- Joins a survey drone's thin plastic belly pod to the wing centre section and carries the payload module.
- Datum: wing root leading edge; s aft, y right, h up, in mm.
- Pod inside: half-width 50 at s = 59 and 44.6 at s = 177, at rim h = -3. Walls draw in 3° to the floor at h = -62.
- Centre section above: chord from s = 56 to 198, mid-height h = 11.5, 25 thick. M3 threads in its two centre ribs face down at y = ±42, with their mouths at h = 2.5 for s = 74.5 and h = 7.2 for s = 166.
- Payload: four M3 screws from below at s = 59 and 177, y = ±24. Keep s = 66 to 170, y = ±37 clear.
- Leads pass fore and aft; one 1.6 mm lead runs at y = 43, h = -58.
- Battery, 2.7 kg centred at s = -16, and payload, 2 kg at s = 118: 4.7 kg together, at 3 g: 138 N.
- IP54 aircraft; 100 a year.

The load has to pass from a thin shell into four screws, so the piece needs broad bond faces and local bosses. PA12 printed from powder gives both without a tool, and its edges can follow the drafted pod and the curved underside of the centre section.

Two 3 mm bulkheads stand at the payload screws, s = 59 and 177. Rails along the pod's walls join them and leave the payload's opening free. Each bulkhead leaves a window 72 mm wide and 39 mm high for leads. An 8 mm notch in a lower corner of the front one passes the single lead.

The upper screws hold the frame through 10 mm bosses, with 6 mm ways below for their heads. They don't share the 138 N evenly: it acts at s = 41, ahead of them all, so the front pair takes 138 × (166 − 41) / 91.5 = 189 N, about 94 N each, and the rear of the frame presses up on the centre section with 51 N. Each front boss meets its rail 3.8 mm from the screw, over a neck 6.5 mm long and 5.1 mm high: 94 × 3.8 / (6.5 × 5.1² / 6) = 13 N/mm² in bending, against about 45 for PA12, so it holds. At the floor, 9 mm bosses hold threaded inserts in holes 6 mm deep, because payload screws are undone often and would wear a thread in nylon. The bond to pod and centre section spreads the rest.

The model, in CadQuery:

```python
"""Pod frame. Two bulkheads and two rails, bonded in the pod and screwed to the centre ribs"""

import math
import cadquery as cq

SIDES = (-1, 1)  # left, right
GLUE = 0.15
EDGE = 0.5
M3_CLEAR = 3.4
INSERT_D = 4
INSERT_HOLE = 6
FRAME_Y = 218
FRAME_HALF = 9
FRAME_IN = FRAME_Y - FRAME_HALF
CENTRE = (56, 142, 12.5)
CENTRE_H = 11.5
CENTRE_RIB_Y = 42
POD_SCREWS = ((74.5, 2.5), (166, 7.2))
POD_GRIP = 7
POD_HALF = [(-162, 60, 30), (-80, 63, 600), (20, 55, 500), (65, 50.5, 300), (160, 49, 200), (215, 38, 32)]  # corners and their radii
POD_RIM, POD_FLOOR, POD_ROUND, POD_DRAFT, POD_WALL = -3, -63, 8, 3, 1
FLOOR_TOP = POD_FLOOR + POD_WALL + GLUE
SWITCH_WAY = (43, -57.8)
BULKHEADS = (59, 177)
BAY_SCREW_Y = 24


def rounded(corners):
    """A face inside corners (u, v, radius)."""
    face = cq.Face.makeFromWires(cq.Wire.makePolygon([cq.Vector(u, v, 0) for u, v, _ in corners], close=True))
    for u, v, radius in corners:
        corner = min(face.Vertices(), key=lambda p: math.dist(p.toTuple(), (u, v, 0)))
        face = face.fillet2D(radius, [corner])
    return face


def foil_point(section, t, inset=0.0):
    """A point of an aerofoil's underside at t, the root of the share of its chord. NACA four-digit law."""
    lead, chord, high = section
    rise = high * (2.969 * t - 1.26 * t ** 2 - 3.516 * t ** 4 + 2.843 * t ** 6 - 1.036 * t ** 8) + EDGE * t * t
    way = math.atan2(high * (2.969 - 2.52 * t - 14.064 * t ** 3 + 17.058 * t ** 5 - 8.288 * t ** 7) + 2 * EDGE * t, 2 * chord * t)
    return lead + chord * t * t + inset * math.sin(way), -(rise - inset * math.cos(way))


def centre_bed():
    """The lower half of the centre section, with room for glue."""
    run = [foil_point(CENTRE, 1 - k / 14, -GLUE) for k in range(15)]
    return (
        cq.Workplane("XZ", origin=(0, FRAME_IN, CENTRE_H))
        .spline(run, parameters=list(range(len(run))))
        .close()
        .extrude(2 * FRAME_IN)
    )


def pod_body(wall, rim):
    """The pod set in by wall, with its drafted sides carried up to rim."""
    plan = rounded([(s, -y, radius) for s, y, radius in POD_HALF] + POD_HALF[::-1]).outerWire()
    inset = wall + (POD_RIM - rim) * math.tan(math.radians(POD_DRAFT))
    outline = plan.offset2D(-inset)[0].translate(cq.Vector(0, 0, rim))
    return (
        cq.Workplane("XY", obj=outline)
        .toPending()
        .extrude(-(rim - POD_FLOOR - wall), taper=POD_DRAFT)
        .faces("<Z")
        .edges()
        .fillet(POD_ROUND - wall)
    )


POD_SCREW_SPOTS = [(s, side * CENTRE_RIB_Y, h) for side in SIDES for s, h in POD_SCREWS]
BAY_SCREWS = [(s, side * BAY_SCREW_Y) for s in BULKHEADS for side in SIDES]

frame = (
    cq.Workplane("XY", origin=(sum(BULKHEADS) / 2, 0, POD_RIM - 8))
    .rect(BULKHEADS[1] - BULKHEADS[0], 110)
    .polyline([(-56, 46), (0, 45), (56, 40), (56, -40), (0, -45), (-56, -46)])
    .close()
    .extrude(20)
)
for s in BULKHEADS:
    opening = cq.Workplane("XY").box(3, 72, 42).edges("|X").fillet(10).translate((s, 0, -29))
    frame = frame.union(cq.Workplane("XY").box(3, 110, 72).translate((s, 0, -26)).cut(opening))

bay_screws = cq.Workplane("XY", origin=(0, 0, FLOOR_TOP)).pushPoints(BAY_SCREWS)
frame = frame.union(bay_screws.circle(4.5).extrude(8))
for s, y, h in POD_SCREW_SPOTS:
    frame = frame.union(cq.Workplane("XY", origin=(s, y, h - POD_GRIP)).circle(5).extrude(POD_GRIP))

frame = frame.intersect(pod_body(POD_WALL + GLUE, 12))
frame = frame.cut(centre_bed())

inserts = (
    cq.Workplane("XY", origin=(0, 0, FLOOR_TOP))
    .pushPoints(BAY_SCREWS)
    .circle(INSERT_D / 2)
    .extrude(INSERT_HOLE)
)
frame = frame.cut(inserts)
for s, y, h in POD_SCREW_SPOTS:
    seat = (s, y, h - POD_GRIP)
    frame = frame.cut(cq.Workplane("XY", origin=seat).circle(M3_CLEAR / 2).extrude(POD_GRIP))
    frame = frame.cut(cq.Workplane("XY", origin=seat).circle(3).extrude(-14))
frame = frame.cut(cq.Workplane("YZ", origin=(BULKHEADS[0], *SWITCH_WAY)).circle(4).extrude(2, both=True))

result = frame
```
